A plastic feeler at the nose of a robot car swings on this part, under the deck. Heights are measured down from the deck's underside.

- An upright M3 screw passes through this part and the deck, with a lock nut on top. Its head bears 13 mm down.
- The feeler is 7.8 mm thick, with its middle 4.4 mm down. Its bore is 4.9 mm, with a recess 6.1 mm across and 0.8 mm deep in each face.
- With the screw fully tight the feeler must still swing freely, through about 14 degrees, and must not drop.
- A knock puts 60 N sideways on the pivot at the feeler's middle.
- No lubrication; classroom dust.
- Two a car, 1,000 a year.

The screw must clamp something other than the feeler, so the bush fills the whole 13 mm from screw head to deck. The feeler turns on its upper part. That journal is 4.7 mm across in a 4.9 mm bore, enough play for a dry moulded hole.

Below it a foot of 5.8 mm diameter, 5.5 mm high, enters the feeler's recess and carries it. This leaves 0.5 mm between feeler and deck, so nothing binds.

Turned brass runs dry against plastic and is quick to machine; it is nickel-plated. The 3.2 mm bore clears the M3 screw. At the deck the knock bends the tube with 60 x 4.4 = 264 N mm. Its section modulus is 8.0 mm³, so the stress is about 33 MPa, low for brass. Small chamfers at both ends let it seat flat.

The model, in FreeCAD:

```python
"""Pivot bush, foot down. z = 0 is its lower end, on the screw's head, 13 mm under the deck; names ending in _Z are heights above the floor."""

import FreeCAD as App
import Part
from FreeCAD import Vector

DECK_Z = 50
DECK_T = 2
UNDER_Z = DECK_Z - DECK_T
POST_EDGE = 0.2
BEAM_H = 7.8
BEAM_SINK = 0.8
FEELER_Z = 43.6
PIVOT_SCREW_Z = 35
JOURNAL_D, BUSH_FOOT_D, BUSH_BORE = 4.7, 5.8, 3.2
BUSH_FOOT_H = FEELER_Z - BEAM_H / 2 + BEAM_SINK - PIVOT_SCREW_Z
BUSH_H = UNDER_Z - PIVOT_SCREW_Z

foot = Part.makeCylinder(BUSH_FOOT_D / 2, BUSH_FOOT_H)
journal = Part.makeCylinder(JOURNAL_D / 2, BUSH_H)
bush = foot.fuse(journal).removeSplitter()
rims = [e for e in bush.Edges
        if abs(e.CenterOfMass.z) < 1e-4 or abs(e.CenterOfMass.z - BUSH_H) < 1e-4]
bush = bush.makeChamfer(POST_EDGE, rims)
bush = bush.cut(Part.makeCylinder(BUSH_BORE / 2, BUSH_H + 2, Vector(0, 0, -1)))

result = bush
Part.show(result)
```
